This is the glowing front of a triangular headlamp on a delivery vehicle. The lamp's housing has a channel that runs round a raised island, 28.3 mm wide at its ledge and 28.6 mm at its rim. The channel's outer walls lie 52.1 mm from the middle at the ledge and 52.3 mm at the rim, with corners rounded to 16 mm, and a ledge 9 mm below the rim carries the guide. White LEDs on a board stand about 6 mm behind it. The light should look even, not like dots, and the bars should seem to part at the tip that points to the vehicle's middle. No water may reach the board from in front. The lamp faces sun, rain and washing. 600 a year.

Opal acrylic scatters the light inside itself, and 10 mm of it spreads the LEDs' points; how evenly must be tested. Acrylic also stands sun well. The guide rises about 1 mm above the housing's rim.

It is one closed ring, 28 mm wide in each bar, so it can be bonded all round to the outer wall and to the island. That makes it the lamp's seal as well as its window.

To part the bars at the tip I don't cut the ring. A groove 5 mm wide and 3 mm deep is milled across the front, and 7 mm of material stays behind it. Bare, it would part the bars only while the lamp is off: lit from behind, the groove's thinner floor glows at least as brightly as the bars. So its floor and both its sides are painted opaque black before the guide is bonded in, with an outdoor paint made for acrylic. The paint is kept off the ring's edges, which take the adhesive. The outline is laser-cut from sheet, which leaves polished edges and needs no mould. Such edges hold stress and can craze when adhesive or paint touches them, so once the groove is milled, the guide is annealed at 80 °C for about 4 hours and cooled slowly, and only then painted and bonded.

CAD program (CadQuery, mm):

```python
"""Light guide. A closed ring, bonded all round to the housing and its island, so that it seals the lamp."""

import cadquery as cq

LAMP_R = 104
LAMP_BAR = 28
LAMP_T = 10


def lamp_prism(grow):
    """The headlamp's triangle, one tip toward +x, as thick as the guide."""
    return (
        cq.Workplane("XY")
        .polygon(3, 2 * (LAMP_R + 2 * grow))
        .extrude(LAMP_T)
        .edges("|Z")
        .fillet(max(16 + grow, 3))
    )


LAMP_GROOVE = (5, 3)

guide = lamp_prism(0).cut(lamp_prism(-LAMP_BAR))

# a groove, painted black after annealing, parts the bars at the tip
groove = cq.Workplane("XY", origin=(0, 0, LAMP_T - LAMP_GROOVE[1])).box(
    LAMP_R, *LAMP_GROOVE, centered=(False, True, False)
)
guide = guide.cut(groove)

result = guide
```
